An operator's console stands on a steel shelf outside a machine's guard wall, and one arm along the shelf's rear carries most of it. A second strut from the wall, 340 mm in front of the arm, bears the shelf's front inner corner and keeps the load from twisting the arm. Distances count outward from the wall post's face, where a single M8 screw enters the arm on its centre line; the screw's head sits behind the lips of the post's slot, and the key reaches it through a 7 mm hole in the post. A strut at 45 degrees meets the underside and is held by an M8 screw at 270 mm. The shelf lies on top from 300 to 1060 mm, with M6 screws at 335, 565, 795 and 1025. Shelf and console weigh about 70 kg, centred at 700, and someone may lean on the outer end with 200 N. Indoor use; the maker builds twelve machines a year.

The arm hangs free beyond the strut, so I size it there. About the strut's screw the console gives 700 × 0.43 and the leaning hand 200 × 0.785, together 458 Nm. A 40 × 40 slotted aluminium profile has a section modulus of about 7100 mm³, which makes 65 MPa, low for 6063-T6. Its outer end sinks about 6 mm under the console, before the shelf's own stiffness is counted. I accept that for a console.

The slots do the rest of the work. Shelf and strut hold by nuts that slide in them, so the arm needs no cross holes and the fitter can shift the shelf before he tightens it. The only machining is a saw cut at each end and an M8 thread, 20 deep, in the core at the wall end. At 1055 long the arm stops 5 short of the shelf's edge, out of the way of a passing hip. Indoors the profile needs no finishing.

The part in OpenSCAD (millimetres):

```openscad
// Shelf arm. It lies along Z with the origin at mid-length: the post's face is at Z = -527.5, and outward is +Z.

$fn = 96;
eps = 0.01;

SLOT = [[4.1, 0], [4.1, 4.5], [10, 4.5], [10, 7], [4.5, 12.2]];  // half of a slot 8: across, depth
MODULE = 40;
ARM_L = 1055;
CORNER_R = 3;
CORE_D = 6.8;  // the tap drill of M8
THREAD_D = 8;
THREAD_DEPTH = 20;

// A T-slot that opens at y = 0, with +Y pointing out
module slot() {
    last = len(SLOT) - 1;
    polygon(concat(
        [for (p = SLOT) [p[0], -p[1]]],
        [for (i = [last:-1:0]) [-SLOT[i][0], -SLOT[i][1]]]
    ));
    translate([-SLOT[0][0], -SLOT[1][1] / 2])
        square([2 * SLOT[0][0], SLOT[1][1] / 2 + eps]);
}

module profile_section() {
    difference() {
        offset(r = CORNER_R)
            square(MODULE - 2 * CORNER_R, center = true);
        for (turn = [0:90:270])
            rotate(turn)
                translate([0, MODULE / 2])
                    slot();
        circle(d = CORE_D);
    }
}

// A length of slotted profile along Z, with a tapped end at the post
module shelf_arm() {
    difference() {
        linear_extrude(height = ARM_L, center = true)
            profile_section();
        translate([0, 0, -ARM_L / 2 - eps])
            cylinder(d = THREAD_D, h = THREAD_DEPTH + eps);
    }
}

shelf_arm();
```
